A folding arm of a quadcopter locks as two half-round pieces clamped inside a collar. Design the fixed half.

Datum: outer face of the root block; x outward along the arm, y toward the hinge pin, z up, mm.
- Root block: bore 27, 29.5 deep. M2.5 screws come through its sides: from +y at (x, z) = (−5.5, ±3.8), (−15, −3.8); from −y at (−7, ±3.8), (−23, −3.8).
- Swinging half: fills y > 0 beyond the block, 32 across, and swings away toward +y.
- Collar: inner cone, 32 across at x 22 and 30.4 at x 31. It must wedge both halves and bear on no full ring.
- A connector socket 18.8 across sits inside, from x −16 to −5. Its leads run inward through the root block; the arm's cable plugs in from outside and runs outward.
- Load: 50 N up at x 336.
- Outdoor use, folded at every flight. Yearly need: 600.

Nearly every face is round about the arm's axis, so I turn the jaw from 6061-T6 bar, from both ends, and then mill away half of the barrel.

The spigot is 26.95 mm across and 29 mm long, a close fit in the bore, with six tapped M2.5 holes. A relief 1 mm wide behind the shoulder lets the 32 mm barrel seat flat on the block. Outside the block only the y < 0 half remains, cut exactly on the axis, so it meets the swinging half face to face. The taper follows the collar's and stops at x 29.7, where the jaw ends.

The bore is 19 mm for the connector and opens to 24 mm over the first 3 mm outside the block. At the thin end of the taper the half ring has a section modulus of 890 mm³. If it carried the rotor's lift alone, it would see 50 x 307 / 890 = 17 MPa.

CAD program (CadQuery, mm):

```python
"""Hinge jaw."""

import cadquery as cq

TUBE_D = 24
JAW_SCREWS = {1: [(-5.5, 3.8), (-5.5, -3.8), (-15, -3.8)], -1: [(-7, 3.8), (-7, -3.8), (-23, -3.8)]}  # x, z on each side
SPIGOT_D, SPIGOT_L, WAY_D = 27, 29, 19
BARREL_D, TAPER_X, TAPER_D, SPLIT_X = 32, (22, 31), 30.4, 30


def taper_d(x):
    return BARREL_D + (TAPER_D - BARREL_D) * (x - TAPER_X[0]) / (TAPER_X[1] - TAPER_X[0])


JAW_END = SPLIT_X - 0.3
JAW_RELIEF = (SPIGOT_D - 0.6, (-1, 0))
JAW_OUTSIDE = [
    (SPIGOT_D - 1.05, -SPIGOT_L),
    (SPIGOT_D - 0.05, 0.5 - SPIGOT_L),
    (SPIGOT_D - 0.05, JAW_RELIEF[1][0]),
    (JAW_RELIEF[0], JAW_RELIEF[1][0]),
    (JAW_RELIEF[0], JAW_RELIEF[1][1]),
    (BARREL_D, 0),
    (BARREL_D, TAPER_X[0]),
    (taper_d(JAW_END - 0.4), JAW_END - 0.4),
    (taper_d(JAW_END) - 0.8, JAW_END),
]
JAW_INSIDE = [(WAY_D, -SPIGOT_L), (WAY_D, 0), (TUBE_D, 3), (TUBE_D, JAW_END)]

# Both lists hold (diameter, place along the axis), in the same direction.
jaw = (
    cq.Workplane("XY")
    .polyline([(x, d / 2) for d, x in JAW_OUTSIDE + JAW_INSIDE[::-1]])
    .close()
    .revolve(360, (0, 0, 0), (1, 0, 0))
)
jaw = jaw.cut(cq.Workplane("XY").box(SPLIT_X, BARREL_D, 2 * BARREL_D, centered=(False, False, True)))
for side, screws in JAW_SCREWS.items():
    mouth = side * SPIGOT_D / 2
    jaw = jaw.cut(
        cq.Workplane("XZ", origin=(0, mouth, 0)).pushPoints(screws).circle(2.5 / 2).extrude(mouth)
    )

result = jaw
```
